- Job: fix a propeller to the front of a drone's outrunner motor so that it runs true and can be changed in the field.
- Datum: the motor's front face and axis.
- Motor: a centring boss 8 mm across stands 1 mm proud. Four M2.5 threads, 4.5 mm deep, lie on a 15 mm circle.
- Propeller: hub 20 mm across and 10 mm thick, bore 6.1 mm. It turns anticlockwise, seen from ahead.
- Nut: M6 × 1, with 11 mm of thread.
- Load: 0.64 N m and 35 N of thrust away from the motor, at up to 12,000 rpm.
- Outdoors, in light rain.
- Needed: 240 a year.

Running true matters most at 12,000 rpm, so I turn the adapter from 6061-T6 bar, with the M6 stud in one piece with the flange. An 8.1 mm recess, 1.5 mm deep, centres it on the motor's boss.

The flange is 22 mm across and 3 mm thick. M2.5 × 6 screws reach 3 mm into the motor. Their heads sink into milled seats in the 19 mm body, whose face at 9 mm carries the hub clear of them. The screws share the torque at 0.64 / (4 × 0.0075) = 21 N each.

Friction drives the propeller. At a coefficient of 0.2 and a mean radius of 6.5 mm, 0.64 N m needs about 500 N of clamping, or 25 MPa in the thread. The stud ends at 28 mm, which gives the nut 9 mm. Its thread starts 2 mm below the hub's front, so the nut clamps before it runs out. A right-hand thread suits this rotation, as the propeller's drag tightens the nut.

The part in CadQuery (millimetres):

```python
"""Propeller adapter."""

import cadquery as cq

ADAPTER_FLANGE, ADAPTER_BODY, ADAPTER_PCD, ADAPTER_PILOT = (22, 3), (19, 9), 15, (8, 1.5)
STUD_D = 6
STUD_TOP = 28

ADAPTER_PROFILE = ((ADAPTER_FLANGE[0] / 2, 0), (ADAPTER_FLANGE[0] / 2, ADAPTER_FLANGE[1]), (ADAPTER_BODY[0] / 2, ADAPTER_FLANGE[1]), (ADAPTER_BODY[0] / 2, ADAPTER_BODY[1]),
                   (STUD_D / 2, ADAPTER_BODY[1]), (STUD_D / 2, STUD_TOP - 0.7), (STUD_D / 2 - 0.7, STUD_TOP))

pilot = cq.Workplane("XY").circle(ADAPTER_PILOT[0] / 2 + 0.05).extrude(ADAPTER_PILOT[1])

adapter = (
    cq.Workplane("XZ")
    .polyline([(0, 0), *ADAPTER_PROFILE, (0, STUD_TOP)])
    .close()
    .revolve(360, (0, 0, 0), (0, 1, 0))
    .cut(pilot)
    .copyWorkplane(cq.Workplane("XY", origin=(0, 0, ADAPTER_BODY[1])))
    .polarArray(ADAPTER_PCD / 2, 45, 360, 4)
    .cboreHole(2 * 1.45, 2 * 2.5, ADAPTER_BODY[1] - ADAPTER_FLANGE[1])
)

result = adapter
```
